A helium compressor's pump lets its gas out through a port in a flat iron bearing face. Design the valve that covers this port. The datum is the M4 screw that holds it.

- Port: 8 mm bore, 34 mm from the screw, with a lapped land 10 mm across, level with the face.
- A 3 mm pin stands 7.5 mm behind the screw, in line with the port.
- A stop plate clamps the valve up to 7 mm from the screw, then slopes away at 5°.
- Room: the bearing's hub, 41 mm across at its foot, is centred 17.7 mm along the line to the port and 28.2 mm beside it. A cover's wall runs round the same centre at 46 mm radius.
- Shut, it holds back 18 bar. It opens 48 times a second for 12,000 hours, in hot oil and helium.
- Yearly need: 400.

Thickness is a compromise between two stresses. Shut, the reed spans the port like a small plate: 1.24 × 1.8 × 4² / 0.38² = 247 MPa. Open against the stop, it is lifted 27 × tan 5° = 2.36 mm at the port and bends with 1.5 × 210,000 × 0.38 × 2.36 / 27² = 387 MPa. Strip of 0.25 mm would bear 570 MPa shut, and strip of 0.5 mm 510 MPa open. I take 0.38 mm.

The reed is 12 mm wide, and its round end is centred on the port, so it overlaps the land by 1 mm all round. The holes are 4.1 mm for the screw and 3.15 mm for the pin. An M4 thread may measure only 3.84 mm over its crests, which leaves 0.13 mm to each side at the screw and 0.075 mm at the pin. So the end can stray sideways by 0.13 + 34 × 0.205 / 7.5 = 1.06 mm. The reed's edge may then stop 0.06 mm short of the land's, but the port stays covered, with 0.94 mm of land under the reed on that side.

It is laser cut from spring strip that is already hardened, so no heat treatment can warp it. Over 12,000 hours it opens 2 × 10⁹ times, and cracks would start at sharp edges; tumbling rounds them. Its fatigue life is still to be tested.

The part in FreeCAD (millimetres):

```python
"""Discharge reed."""

import FreeCAD as App
import Part
from FreeCAD import Vector

REED_T = 0.38
REED_W = 12
REED_L = 34
REED_PIN_X = -7.5
REED_PIN_HOLE = 3.15
REED_TAIL = 11.5
REED_HOLE_D = 4.1


def holes(d, places, z0, z1):
    return [Part.makeCylinder(d / 2, z1 - z0, Vector(x, y, z0)) for x, y in places]


def reed_holes(t):
    return holes(REED_HOLE_D, [(0, 0)], 0, t) + holes(REED_PIN_HOLE, [(REED_PIN_X, 0)], 0, t)


r = REED_W / 2
x0 = -REED_TAIL + r
x1 = REED_L
outline = Part.Wire([
    Part.LineSegment(Vector(x0, -r, 0), Vector(x1, -r, 0)).toShape(),
    Part.Arc(Vector(x1, -r, 0), Vector(x1 + r, 0, 0), Vector(x1, r, 0)).toShape(),
    Part.LineSegment(Vector(x1, r, 0), Vector(x0, r, 0)).toShape(),
    Part.Arc(Vector(x0, r, 0), Vector(x0 - r, 0, 0), Vector(x0, -r, 0)).toShape(),
])
reed = Part.Face(outline).extrude(Vector(0, 0, REED_T))
reed = reed.cut(reed_holes(REED_T))

result = reed
Part.show(result)
```
